Tunnel over a robot vacuum's brush roller, floating on the floor. Datum: middle of the roller's axis; x forward, y left, z up (mm).

- Roller: bristles to radius 19.5, 140 long with its end parts.
- Hinge axis at x 34, z 0, in two cradles 4.4 wide, 15.4 to 19.4 either side of the middle. They are open at the top; caps at z 2.2, from 15.7 outward, hold the pins down. Swing 3° down, 8° up.
- Stops: at 3° down, four ribs under the sides of the rear catches, y ±35.2 and ±56.8; at 8° up, a 9.3 mm boss over the middle of the tunnel's top.
- Air outlet behind: 56 x 15, z 2 to 17, into a rubber cuff 57.9 x 16.9 inside, ending at x -25.6.
- Right end: gearbox boss, diameter 18.6, two 2.2 mm screws at x ±24.6, z 4. Left end: bearing cap 16.6 wide, entering from below.
- A guard clips on from below, barbs catching at z 0.1: rear x -30, y ±46, 18.6 wide; front x 25, y ±57, 7.4 wide.
- A duct lies above z 29.7.
- Sills push up with about 16 N; 13 kPa suction.
- 200,000 a year.

The housing carries everything that floats with the roller, so it is one ABS moulding with walls of about 2 mm. The tunnel's radius is 20 mm, which leaves 0.5 mm round the bristles. Swung up 8°, its top reaches z 26.8, clear of the duct.

Roller axis and hinge axis lie at one height, and the mould parts there. The two 4 mm hinge pins are therefore formed half in each side, without slides. If they take the whole 16 N, each presses up on its cap with 8 N, between 15.7 and the pin's end at 23. That is on average 4.6 mm from the arm that carries the pin, or 5.9 MPa.

Behind, a short spigot with a 1.5 mm wall stretches the rubber cuff by about 1 mm each way; a slide forms it. Both end walls have slots open at the bottom: roller and cap enter from below, the gearbox boss from the side. Four loops at the parting height catch the guard's barbs. Two lugs on the right take the gearbox screws, in holes formed by a second slide.

CAD program (FreeCAD, mm):

```python
"""Roller housing. The origin lies on the floor, 30 ahead of the middle of the roller's axis and 19 below it; x forward, y left, z up."""

import math
import FreeCAD as App
import Part
from FreeCAD import Vector

DRAFT = 0.7
SMALL_PILOT = 1.75
ROLLER = (-30, 19)
TUNNEL_R, TUNNEL_Y, GUARD_Z = 20, 70.5, 9
HINGE = (4, 19)
HINGE_Y = 13
LATCH_Y, HOOK_Y = 46, 57
NECK_X, NECK_Y, NECK_Z = (-55.2, -52.6), 28, (21, 36)
BOX_SCREWS = [(24.6, 4), (-24.6, 4), (24, 42.5)]


def rect(x0, x1, y0, y1, z, r=0):
    """A rectangular wire at the height z, with corners of radius r."""
    if not r:
        return Part.makePolygon([Vector(x0, y0, z), Vector(x1, y0, z), Vector(x1, y1, z), Vector(x0, y1, z), Vector(x0, y0, z)])
    up = Vector(0, 0, 1)
    return Part.Wire([
        Part.makeLine(Vector(x0 + r, y0, z), Vector(x1 - r, y0, z)),
        Part.makeCircle(r, Vector(x1 - r, y0 + r, z), up, 270, 360),
        Part.makeLine(Vector(x1, y0 + r, z), Vector(x1, y1 - r, z)),
        Part.makeCircle(r, Vector(x1 - r, y1 - r, z), up, 0, 90),
        Part.makeLine(Vector(x1 - r, y1, z), Vector(x0 + r, y1, z)),
        Part.makeCircle(r, Vector(x0 + r, y1 - r, z), up, 90, 180),
        Part.makeLine(Vector(x0, y1 - r, z), Vector(x0, y0 + r, z)),
        Part.makeCircle(r, Vector(x0 + r, y0 + r, z), up, 180, 270),
    ])


def arch(r, at, foot):
    """A half circle on splayed legs that end at the height foot, drawn in x and z."""
    x, z = at
    splay = math.asin(math.tan(math.radians(1)))
    u, top = r * math.cos(splay), z + r * math.sin(splay)
    w = u + (top - foot) * math.tan(splay)
    arc = Part.Arc(Vector(x + u, 0, top), Vector(x, 0, z + r), Vector(x - u, 0, top)).toShape()
    legs = Part.makePolygon([Vector(x - u, 0, top), Vector(x - w, 0, foot), Vector(x + w, 0, foot), Vector(x + u, 0, top)])
    return Part.Wire([arc] + legs.Edges)


def prism(x0, x1, y0, y1, z0, z1, draft=DRAFT, r=0):
    """The rectangle at z0, drawn in by the draft on its way to z1."""
    x0, x1 = sorted((x0, x1))
    d = abs(z1 - z0) * math.tan(math.radians(draft))
    start = rect(x0, x1, y0, y1, z0, r)
    end = rect(x0 + d, x1 - d, y0 + d, y1 - d, z1, r - d if r else 0)
    return Part.makeLoft([start, end], True, True)


def along_y(wire, y0, y1):
    """The wire is drawn in x and z."""
    return Part.Face(wire.translated(Vector(0, y0, 0))).extrude(Vector(0, y1 - y0, 0))


def block(x0, x1, y0, y1, z0, z1):
    return Part.makeBox(x1 - x0, y1 - y0, z1 - z0, Vector(x0, y0, z0))


def both(solid):
    return [solid, solid.mirror(Vector(0, 0, 0), Vector(0, 1, 0))]


def tunnel(g=0):
    return along_y(arch(TUNNEL_R + g, ROLLER, 0), -80, 80).common(prism(-70, 10, -TUNNEL_Y - g - 0.2, TUNNEL_Y + g + 0.2, 0, 50))


def tunnel_slots():
    return [along_y(arch(r, ROLLER, 0), s * (TUNNEL_Y - 2), s * (TUNNEL_Y + 3)) for s, r in ((1, 8.5), (-1, 9.5))]


def mouth(x0, x1, g=0):
    """Drawn in y and z, and drawn in by the draft from x0 to x1."""
    solid = prism(-NECK_Y - g, NECK_Y + g, NECK_Z[0] - g, NECK_Z[1] + g, x0, x1, r=3 + g)
    turn = App.Placement(Vector(0, 0, 0), App.Rotation(Vector(1, 1, 1), 120))
    return solid.transformed(turn.toMatrix())


def neck_bore():
    return mouth(NECK_X[0] - 1, ROLLER[0] - 8)


def lug_bores():
    return [Part.makeCylinder(SMALL_PILOT / 2, 15, Vector(ROLLER[0] + u, -80, ROLLER[1] + v), Vector(0, 1, 0)) for u, v in BOX_SCREWS[:2]]


x, z = ROLLER
end, shoulder = NECK_X

skirt = prism(x - TUNNEL_R - 2.1, x + TUNNEL_R + 2.1, -TUNNEL_Y - 2.05, TUNNEL_Y + 2.05, z, GUARD_Z)
shell = tunnel(2.1).common(block(-70, 10, -80, 80, z, 50).fuse(skirt))

parts = [prism(end, x - 8, -NECK_Y - 2.4, NECK_Y + 2.4, z, NECK_Z[1] + 2).common(block(shoulder, x, -40, 40, z, 50))]
parts.append(mouth(shoulder, end, 1.5))  # spigot for the boot

side = [(-9.5, z + 4), (-9.5, z - 5), (HINGE[0] + 1.5, z - 5), (HINGE[0] + 4.5, z), (HINGE[0] + 2, z + 4)]
side = Part.makePolygon([Vector(a, 0, b) for a, b in side + side[:1]])
plan = (-12, 12, HINGE_Y - 1.7, HINGE_Y + 1.7)
parts += both(along_y(side, HINGE_Y - 5, HINGE_Y + 5).common(prism(*plan, z, 30).fuse(prism(*plan, z, 10))))
parts += both(Part.makeCylinder(2, 10, Vector(HINGE[0], HINGE_Y, HINGE[1]), Vector(0, 1, 0)))

# catches for the guard; their openings widen with the draft
parts += both(prism(-62.5, -51, LATCH_Y - 12, LATCH_Y + 12, z, z - 3).cut(
    prism(-59.6, -52.3, LATCH_Y - 9.6, LATCH_Y + 9.6, z, z - 3, -DRAFT)))
parts += both(prism(-9, -3, HOOK_Y - 6, HOOK_Y + 6, z, z - 2.5).cut(
    prism(-7.8, -5.6, HOOK_Y - 4, HOOK_Y + 4, z, z - 2.5, -DRAFT)))

# lugs for the gearbox
parts += [prism(x + u * 0.8, x + u * 1.1, -TUNNEL_Y - 2.1, -TUNNEL_Y + 7, z, z + v + 2.4) for u, v in BOX_SCREWS[:2]]

housing = shell.multiFuse(parts).removeSplitter()
housing = housing.cut([tunnel(), *tunnel_slots(), neck_bore(), *lug_bores()]).removeSplitter()

result = housing
Part.show(result)
```
